We need the output gear for the two largest joints of a welding robot, two per robot and 3,000 a year.

Take the face of the joint bearing's inner ring as zero. That ring has a 115 mm bore and twelve M8 threads on a 139 mm circle; the gear is centred in it and driven through it. The outer ring, 240 mm across, ends level with the inner one and turns against the gear.

The driving pinion has 14 teeth of module 2.5, shifted by +0.4, at 142.5 mm centre distance, with teeth from 2 to 42 mm above zero. The stage must give 100:14. At assembly the joint is pushed toward the pinion, by up to 0.15 mm, until the backlash is gone, and is then tightened. Torque is 520 N m continuous and 1,570 N m for seconds. A cable tube up to 74 mm across passes through the middle. The gear runs in oil, inside a room of 131 mm radius.

A ratio of 100:14 at 142.5 mm fixes 100 teeth with a shift of −0.4. The peak load on them is 1,570 / 0.125 = 12.6 kN. I give them 32 mm of width in case-hardened 16MnCr5: turned and hobbed here, with the flanks ground outside.

A ground spigot, 115 mm across and 6 mm long, centres the wheel in the bearing. A 162 mm shoulder sits on the inner ring and lifts the toothed rim by 3 mm, so the rim clears the outer ring that turns under it.

The web is 17 mm thick at the screws, and the dish above it is opened to 215 mm. That takes out weight but leaves about 13 mm of rim under the tooth roots. Twelve 9 mm holes take M8 screws, which drive by friction. The 80 mm bore leaves 3 mm round the widest part of the cable tube.

The model, in CadQuery:

```python
"""Main wheel. The face of the bearing's inner ring, the brief's zero, lies at z = 54 here."""

from math import acos, cos, degrees, pi, radians, sin, tan
import cadquery as cq


def polar(radius, angle):
    return radius * cos(radians(angle)), radius * sin(radians(angle))


LEAD_IN = 0.5
BACKLASH = 0.01  # off the thickness of each tooth; the mesh is set at assembly, by pushing the joint toward the pinion


def tooth_gaps(m, count, start, end, shift=0):
    """What the hob takes out of a blank: 20 degree involute teeth, one of them on +x."""
    pitch = m * count / 2
    base, root, tip = pitch * cos(radians(20)), pitch - m * (1.25 - shift), pitch + m * (1.05 + shift)

    def involute(r):
        angle = acos(base / r)
        return tan(angle) - angle

    def half(r):
        return degrees((m * (pi / 2 + 2 * shift * tan(radians(20))) - BACKLASH) / (2 * pitch) + involute(pitch) - involute(r))

    radii = [root, root + 0.4 * (tip - root), tip]
    left, right = [polar(r, half(r)) for r in radii], [polar(r, 360 / count - half(r)) for r in radii]
    gap = (
        cq.Workplane("XY", origin=(0, 0, start))
        .moveTo(*left[0])
        .threePointArc(left[1], left[2])
        .lineTo(*polar(tip + m, 180 / count))
        .lineTo(*right[2])
        .threePointArc(right[1], right[0])
        .close()
        .extrude(end - start)
        .val()
    )
    return cq.Compound.makeCompound(
        [gap.moved(cq.Location((0, 0, 0), (0, 0, 1), 360 * k / count)) for k in range(count)]
    )


# (radius, z) points, with a lead-in on every outer corner
outside = [
    (115 / 2 - LEAD_IN, 48), (115 / 2, 48 + LEAD_IN), (115 / 2, 54),  # a seat that is finished to its fit
    (162 / 2 - LEAD_IN, 54), (162 / 2, 54 + LEAD_IN), (162 / 2, 57),
    (253 / 2 - LEAD_IN, 57), (253 / 2, 57 + LEAD_IN), (253 / 2, 89 - LEAD_IN), (253 / 2 - LEAD_IN, 89),
]
inside = [
    (80 / 2 + LEAD_IN, 48), (80 / 2, 48 + LEAD_IN), (80 / 2, 71 - LEAD_IN), (80 / 2 + LEAD_IN, 71),
    (215 / 2, 71), (215 / 2, 89 - LEAD_IN), (215 / 2 + LEAD_IN, 89),
]

piece = (
    cq.Workplane("XZ")
    .polyline(outside + inside[::-1])
    .close()
    .revolve(360, (0, 0, 0), (0, 1, 0))
    .copyWorkplane(cq.Workplane("XY", origin=(0, 0, 71)))
    .polarArray(139 / 2, 0, 360, 12)
    .hole(9)
    .cut(tooth_gaps(2.5, 100, 57, 89, -0.4))
)

result = piece
```
